This shaft carries the rotor of a 60 mm stepper motor and the rotor of its angle sensor. Positions run along the axis from the mounting face, positive to the rear.

- Output end: 10 h7, tip at -24, with a flat 9.5 across and 20 long from the tip.
- Two ball bearings 10 x 26 x 8, pressed on, at 2.5 to 10.5 and 65.5 to 73.5. They need shoulders of at least 12 mm; their inner rings are 15.1 outside.
- Rotor cores bored 13.00, at 13 to 63, pressed on from the front. Two axially magnetised rings sit between them, and the shaft mustn't short their flux.
- Sensor rotor bored 8.00, at 81.5 to 85.5, pressed on from the rear.
- A bracket with a 14 mm hole at 75 to 77 passes over the tail.
- The rear end stays before 88.
- Loads: 90 N sideways at the tip, 2 N m, 4,000 r/min.
- All seats run true to the bearings.
- 30,000 a year.

The magnets rule out ordinary steel, so the shaft is stainless 303, which is practically non-magnetic and turns well. It starts as 14 mm bright bar. The bar's own surface is left as the collar from 63 to 65.5, which stops the rotor cores on one side and the rear bearing on the other.

Diameters step down from the collar both ways, so every piece but the front bearing slides over smaller sizes to its seat. That bearing's bore may be as small as 9.992 and the output end, at h7, as large as 10.000, so it can need the press all the way from the tip. The core seat is 13.02 and the tail 8.02, each 0.02 over its bore; the journals are 10.004. The front shoulder starts at 12.6 and slopes up to the core seat, which leads the cores on.

All seats are ground between centres, hence a 60 degree centre hole in each end and necks 1.1 wide and 0.2 deep where the wheel runs out at the bearings' shoulders, the cores' stop and the sensor rotor's shoulder. Without the tail's neck, from 81.5 to 82.6, the wheel would leave a radius in the corner at 81.5, which would keep the sensor rotor off its shoulder. With it, the sensor rotor still grips over 2.9 of its 4 mm, and the 7.6 mm left in the neck carry that rotor alone. The front neck, 9.6 mm thick, is the weakest section: 2,620 N mm / 87 mm³ = 30 MPa in bending.

The model, in FreeCAD:

```python
"""Shaft."""

import math
import FreeCAD as App
import Part
from FreeCAD import Vector

SHAFT_D, SHAFT_OUT = 10, 24
FLAT_ACROSS, FLAT_L = 9.5, 20
CENTRE_HOLE = 3
FRONT_L = 10.5
SHEET = 0.5
STATOR_SHEETS = 110
STACK_L = STATOR_SHEETS * SHEET  # held to 0.25 either way: the die gauges the strip and stacks to length, not to a count
REAR_X = FRONT_L + STACK_L
CORE_SHEETS = 23  # and one ring, which takes the magnet's rim
MAGNET_T = 2
CORE_L = CORE_SHEETS * SHEET
SET_L = 2 * CORE_L + MAGNET_T  # both sets together are held to 0.25 either way: the pack is gauged, and its cores are stacked to length like the stator
SEAT_D, PRESS = 13, 0.02
SHOULDER_D, SEAT_LEAD = 12.6, 0.6  # a bearing 6000 asks for 12 at least
STOP_D = 14  # the collar that the cores are pressed against, and the rear bearing's shoulder
ROTOR_X = FRONT_L + STACK_L / 2 - SET_L
STOP_X = ROTOR_X + 2 * SET_L
TAIL_D, TAIL_L = 8, 4.5
NECK_W, NECK_DEPTH = 1.1, 0.2  # run-outs for the grinding wheel
BEARING_W = 8
BEARING_FIT = 0.004  # the journals are k5
LEAD_IN = 0.3
LEDGE = 16.5
SENSOR_X = REAR_X + LEDGE
SENSOR_ROTOR_X = SENSOR_X - SHEET


def tan(angle):
    return math.tan(math.radians(angle))


def section(points):
    """A half section (radius, z) to revolve about z."""
    corners = [Vector(r, 0, z) for r, z in points]
    return Part.Face(Part.makePolygon(corners + corners[:1]))


SEAT = (SEAT_D + PRESS) / 2
JOURNAL = (SHAFT_D + BEARING_FIT) / 2
TAIL = (TAIL_D + PRESS) / 2
SHAFT_END = SENSOR_ROTOR_X + TAIL_L
FRONT_BEARING_X = FRONT_L - BEARING_W
SHAFT_PROFILE = [
    (SHAFT_D / 2 - 0.5, -SHAFT_OUT), (SHAFT_D / 2, 0.5 - SHAFT_OUT), (SHAFT_D / 2, FRONT_BEARING_X - 0.5), (JOURNAL, FRONT_BEARING_X),
    (JOURNAL, FRONT_L - NECK_W), (JOURNAL - NECK_DEPTH, FRONT_L - NECK_W), (JOURNAL - NECK_DEPTH, FRONT_L),
    (SHOULDER_D / 2, FRONT_L), (SEAT, FRONT_L + SEAT_LEAD), (SEAT, STOP_X - NECK_W), (SEAT - NECK_DEPTH, STOP_X - NECK_W), (SEAT - NECK_DEPTH, STOP_X),
    (STOP_D / 2, STOP_X), (STOP_D / 2, REAR_X),
    (JOURNAL - NECK_DEPTH, REAR_X), (JOURNAL - NECK_DEPTH, REAR_X + NECK_W), (JOURNAL, REAR_X + NECK_W),
    (JOURNAL, REAR_X + BEARING_W), (JOURNAL - NECK_DEPTH, REAR_X + BEARING_W + SEAT_LEAD), (JOURNAL - NECK_DEPTH, SENSOR_ROTOR_X),
    (TAIL - NECK_DEPTH, SENSOR_ROTOR_X), (TAIL - NECK_DEPTH, SENSOR_ROTOR_X + NECK_W), (TAIL, SENSOR_ROTOR_X + NECK_W),
    (TAIL, SHAFT_END - LEAD_IN), (TAIL - LEAD_IN, SHAFT_END)]

depth = CENTRE_HOLE / 2 / tan(30)
shaft = section([(0, depth - SHAFT_OUT), (CENTRE_HOLE / 2, -SHAFT_OUT), *SHAFT_PROFILE, (CENTRE_HOLE / 2, SHAFT_END), (0, SHAFT_END - depth)]).revolve(
    Vector(0, 0, 0), Vector(0, 0, 1), 360)
flat = Part.makeBox(SHAFT_D, SHAFT_D, FLAT_L, Vector(FLAT_ACROSS - SHAFT_D / 2, -SHAFT_D / 2, -SHAFT_OUT))

result = shaft.cut(flat).removeSplitter()
Part.show(result)
```
